One design of gear case serves a prosthetic hand three times: once at the thumb's swing, twice at the wrist. Origin at the worm's middle, worm along y.

- Worm: 6.3 mm outside, 2 mm journals. It runs in two bushes, 4.97 mm outside and 2.97 mm long, between 3.5 and 6.5 mm each side of the origin. The lower bush sits in an adjustable M7 x 0.5 plug, and the worm comes in through that plug's hole.
- Motor: along x at y = 11, face at x = 6.7, M7 x 0.5 nose 2 mm long.
- Mitre gears: one on the worm, one on the motor's shaft, 6.1 mm across. Their axes cross at x = 0, y = 11, and their 3.1 mm hubs end 4.5 mm from there, the worm's at y = 6.5.
- Driven wheel: axis along x. Thumb: z = 7.5, 11 mm across. Wrist: z = 8.5, 12.9 mm across.
- Seats: flat, at x = -4.5 (thumb) or x = 6.7 (wrist), each with M2 threads at y = ±3.8 and a 2.5 mm dowel at y = 0, all at z = -6.5.
- Room at the wrist: a 39 mm bore round the wheel's axis.
- Thrust along the worm: 716 N at rest.
- 120 a year.

One block has to hold worm and motor square to each other, so both bores belong in the same piece. I mill it from 7075-T6.

The worm's bore is stepped from one end: plug thread, a 6.5 mm chamber, the 5 mm bush seat, then a 3.8 mm hole. The step behind the bush takes the thrust on about 6.5 mm², which gives 110 MPa against a yield of 503. A 2.2 mm wall with an M7 x 0.5 thread carries the motor.

The wheel's side is hollowed to 13.3 mm round z = 8.5. That clears the wrist's wheel by 0.2 mm and the thumb's by 0.15 mm, so one shape serves both.

Both ends are flat and 11.2 mm apart, and the screw and dowel holes run right through. The block can therefore stand on either end. The outer corners are rounded by 2 mm.

CAD program (build123d, mm):

```python
"""Worm housing. Holds worm, mitres and motor where the motor lies along the wheel's axis."""

from build123d import *

PRESS = 0.02
WORM_SHOULDER = 3.5
BEARING_D, BEARING_L = 5, 3  # seat of a bronze bush
BEARING_END = WORM_SHOULDER + BEARING_L
MITRE_BACK = 4.5
APEX = BEARING_END + MITRE_BACK  # worm's middle to the motor's axis
FINE_D, FINE_PITCH = 7, 0.5  # M7 x 0.5: motor nose and plug
CHAMBER = FINE_D - FINE_PITCH
CASE_FOOT, CASE_TOP, CASE_HALF = -7.7, 7.4, 4.5  # the worm's case, along and across the worm
SHOULDER_BORE = 3.8
MOTOR_FACE = 6.7
MOTOR_WALL = 2.2
WHEEL_CENTRES = 8.5
DOWEL = 2.5
DOWEL_SLIP = DOWEL + PRESS
HOUSING_EAR, HOUSING_ROUND, HOUSING_WALL_R, HOUSING_CLEAR = -9, 2, 4.8, 6.65
HOUSING_SCREWS, HOUSING_DOWEL = [(-3.8, -6.5), (3.8, -6.5)], (0, -6.5)


def rod(at, along, d, length):
    return Solid.make_cylinder(d / 2, length, Plane(at, z_dir=along))


def worm_bore(x):
    """Plug thread, worm chamber, bush seat and shoulder, along Y."""
    ends = [(CASE_FOOT - 1, FINE_D), (0.1 - WORM_SHOULDER, CHAMBER), (WORM_SHOULDER - 0.1, BEARING_D), (BEARING_END, SHOULDER_BORE), (CASE_TOP + 1, 0)]
    return [rod((x, y, 0), (0, 1, 0), d, end - y) for (y, d), (end, _) in zip(ends, ends[1:])]


with BuildPart() as housing:
    with BuildSketch(Plane.YZ.offset(-CASE_HALF)) as end:
        Polygon((CASE_FOOT, HOUSING_EAR), (CASE_TOP, HOUSING_EAR), (CASE_TOP, CASE_HALF), (CASE_FOOT, CASE_HALF), align=None)
        fillet(end.vertices().group_by(Axis.Y)[0], HOUSING_ROUND)
    extrude(amount=CASE_HALF + MOTOR_FACE)
    with BuildSketch(Plane.YZ.offset(MOTOR_FACE - MOTOR_WALL)):
        with Locations((APEX, 0)):
            Circle(HOUSING_WALL_R)
            Rectangle(APEX - CASE_TOP + 1, 2 * CASE_HALF, align=(Align.MAX, Align.CENTER))
    extrude(amount=MOTOR_WALL)
    add([*worm_bore(0), rod((MOTOR_FACE - MOTOR_WALL, APEX, 0), (1, 0, 0), FINE_D, MOTOR_WALL), rod((-9, 0, WHEEL_CENTRES), (1, 0, 0), 2 * HOUSING_CLEAR, 20)], mode=Mode.SUBTRACT)
    add([*(rod((-9, *s), (1, 0, 0), 2.2, 20) for s in HOUSING_SCREWS), rod((-9, *HOUSING_DOWEL), (1, 0, 0), DOWEL_SLIP, 20)], mode=Mode.SUBTRACT)

result = housing.part
```
